Needed: the first reduction gear between the motor and the brush roller of a robot vacuum. All sizes in mm, z from the motor's mounting face.
- Runs on a steel pin of 2 mm, 12.25 from the motor's shaft. The pin stands in a boss 4.8 across that ends at z 3.8; the cover is at z 12.8.
- Motor pinion: module 0.5, 12 teeth, shift +0.3, z 2.5 to 8.5, PA6.
- Next gear, 12.25 further on: module 0.7, 22 teeth, shift −0.3, z 7.9 to 12.2, PA6. Its hub, 4.8 across, reaches down to z 4.
- Passes on 0.058 N m at peak, when the roller jams; runs at about 2,600 rpm.
- Greased at assembly, then sealed in.
- 500,000 a year.

Centre distances give 2 × 12.25 / 0.5 − 12 = 37 teeth for the wheel and 2 × 12.25 / 0.7 − 22 = 13 for the pinion. Both are moulded as one piece in acetal, a good partner for the PA6 gears on either side.

The wheel sits low, at z 4.4 to 7.3, and passes under the next gear's teeth with 0.6 mm to spare. Its tips reach 9.6 mm out, and the next gear's hub begins at 12.25 − 2.4 = 9.85 mm, so 0.25 mm remains. The pinion takes all the height above, up to z 12.55.

At peak the pinion's teeth carry 0.058 N m / 4.55 mm = 12.7 N. That is about 12.7 / (4.3 × 0.7 × 0.3) = 14 MPa at the root, which is mild for acetal.

The gate is on a lobe at the lower end, 3.4 mm from the axis. The pin's boss is only 2.4 mm in radius, so the gate's stub never rubs on it.

CAD program (CadQuery, mm):

```python
"""Roller first gear."""

import math
import cadquery as cq

SHIFT, BACKLASH = 0.3, 0.12  # profile shift; modules off each tooth
GEAR_BORE = 2.15
GEAR_ENDS = (2.25, 12.55)
GEAR_FOOT = 4
ROLLER_STAGES = ((0.5, 12, 37), (0.7, 13, 22), (0.7, 22, 27))  # 6.4 to 1
HUB_D = 4.8


def polar(r, degrees, about=(0, 0)):
    a = math.radians(degrees)
    return about[0] + r * math.cos(a), about[1] + r * math.sin(a)


def spur(module, teeth, shift, z0, z1):
    """Involute teeth of 20 degrees, each flank as one arc; a tooth points along +x."""
    pitch = module * teeth / 2
    base = pitch * math.cos(math.radians(20))
    tip, root = pitch + module * (1 + shift), pitch - module * (1.25 - shift)
    middle = (base + tip) / 2

    def involute(r):
        a = math.acos(base / max(r, base))
        return math.degrees(math.tan(a) - a)

    def half(r):
        thickness = math.pi / 2 + 2 * shift * math.tan(math.radians(20)) - BACKLASH
        return math.degrees(thickness / teeth) + involute(pitch) - involute(r)

    outline = cq.Workplane("XY", origin=(0, 0, z0)).moveTo(*polar(root, -half(root)))
    for k in range(teeth):
        a = 360 * k / teeth
        if k:
            outline = outline.lineTo(*polar(root, a - half(root)))
        outline = (
            outline.lineTo(*polar(base, a - half(base)))
            .threePointArc(polar(middle, a - half(middle)), polar(tip, a - half(tip)))
            .lineTo(*polar(tip, a + half(tip)))
            .threePointArc(polar(middle, a + half(middle)), polar(base, a + half(base)))
            .lineTo(*polar(root, a + half(root)))
        )
    return outline.close().extrude(z1 - z0)


GATE_R = 3.4


def gate_lobe(hub_d, r, z0, z1):
    """It takes the mould's gate off a hub's running face."""
    ra, rb, b = hub_d / 2 - 0.2, 0.9, (r, 0)
    open_ = math.degrees(math.acos((ra - rb) / r))
    return (
        cq.Workplane("XY", origin=(0, 0, z0))
        .moveTo(*polar(ra, open_))
        .threePointArc((-ra, 0), polar(ra, -open_))
        .lineTo(*polar(rb, -open_, b))
        .threePointArc((r + rb, 0), polar(rb, open_, b))
        .close()
        .extrude(z1 - z0)
    )


wheel_module, _, wheel_teeth = ROLLER_STAGES[0]
wheel_z = (4.4, 7.3)
pinion_module, pinion_teeth, _ = ROLLER_STAGES[1]
pinion_z = (7.3, GEAR_ENDS[1])

hub = (
    cq.Workplane("XY", origin=(0, 0, GEAR_FOOT))
    .circle(HUB_D / 2)
    .extrude(GEAR_ENDS[1] - GEAR_FOOT)
)

result = (
    spur(wheel_module, wheel_teeth, -SHIFT, *wheel_z)
    .union(hub)
    .union(gate_lobe(HUB_D, GATE_R, GEAR_FOOT, wheel_z[0]))
    .union(spur(pinion_module, pinion_teeth, SHIFT, *pinion_z))
    .faces(">Z")
    .workplane(origin=(0, 0, 0))
    .hole(GEAR_BORE)
)
```
